The hub joins a glass code disc to the end of a motor shaft. Datum: face toward the shaft's end z = 0, z away from the motor.

- Shaft: stub 7.98 h6, 8 long, with an M3 thread in its end. A shim, 7.9 x 4.05 and 0.3 to 0.7 thick, lies between shaft and hub and sets the disc's height.
- Disc: 31 across, 10 bore, 1 thick, underside at z = 4.5. It needs 0.15 of room each way for centring, and is then bonded.
- Fixed parts: a ring of 16 bore from z = -8.1 to -4; a lamp holder from radius 8.8 outward, up to z = 3.2; a board at z = 8, with an 8 mm hole in its middle.
- Motion: 5,000 rpm, with accelerations up to 220,000 rad/s². The disc must not slip.
- Quantity: 60,000 a year.

The disc must run flat and true, so this is a turned part, in 6061-T6 for low inertia. The sleeve is bored first and the disc's seat is then turned true to it.

The sleeve is 12 across and 7 long, which puts 6.5 mm of it on the stub with a 0.5 shim. The disc rests on a flange 16 across and 1.5 thick, 0.8 clear of the lamp holder. A 9.7 boss in the disc's 10 bore gives the 0.15 for centring. It stands 1.5 high, so the screw's head bears on metal above the glass.

One M3 screw through a 3.4 hole clamps hub and shim to the shaft. Hub and disc have about 3e-7 kg m², so the worst acceleration asks for 0.07 N m. With 1,000 N of clamping, friction of 0.12 at 3 mm radius gives 0.36, so no key is needed.

The model, in CadQuery:

```python
"""Encoder hub."""

import cadquery as cq

SEAM = 0.3  # edge break at the top of the boss
LEAD_IN = 0.4
M3_CLEAR = 3.4
STUB_D = 8
SHAFT_END = 100
GAP_SHIM = (7.9, 4.05, 0.5)  # outside, bore, thickness; picked from 0.3 to 0.7 thick for each motor, which sets the disc's height
HUB_AT = SHAFT_END + GAP_SHIM[2]
HUB_D, HUB_SLEEVE, HUB_FLANGE_D, HUB_FLANGE_T, HUB_BOSS_H = 12, 7, 16, 1.5, 1.5
DISC_SHIFT = 0.15  # room to centre the disc's tracks on the turning shaft
DISC_AT = 105
DISC_BORE = 10


def half_section(*points):
    """A closed outline of (radius, z), to be revolved about z."""
    return cq.Workplane("XZ").polyline(points).close()


def hub_outline():
    """(radius, z) round the hub; z = 0 bears on the shim at the end of the shaft."""
    seat, boss_r = DISC_AT - HUB_AT, DISC_BORE / 2 - DISC_SHIFT
    top = seat + HUB_BOSS_H
    return [(M3_CLEAR / 2, 0), (STUB_D / 2, 0), (STUB_D / 2, LEAD_IN - HUB_SLEEVE), (STUB_D / 2 + LEAD_IN, -HUB_SLEEVE), (HUB_D / 2, -HUB_SLEEVE),
            (HUB_D / 2, seat - HUB_FLANGE_T), (HUB_FLANGE_D / 2, seat - HUB_FLANGE_T), (HUB_FLANGE_D / 2, seat), (boss_r, seat),
            (boss_r, top - SEAM), (boss_r - SEAM, top), (M3_CLEAR / 2, top)]


hub = half_section(*hub_outline()).revolve(360, (0, 0, 0), (0, 1, 0))

result = hub
```
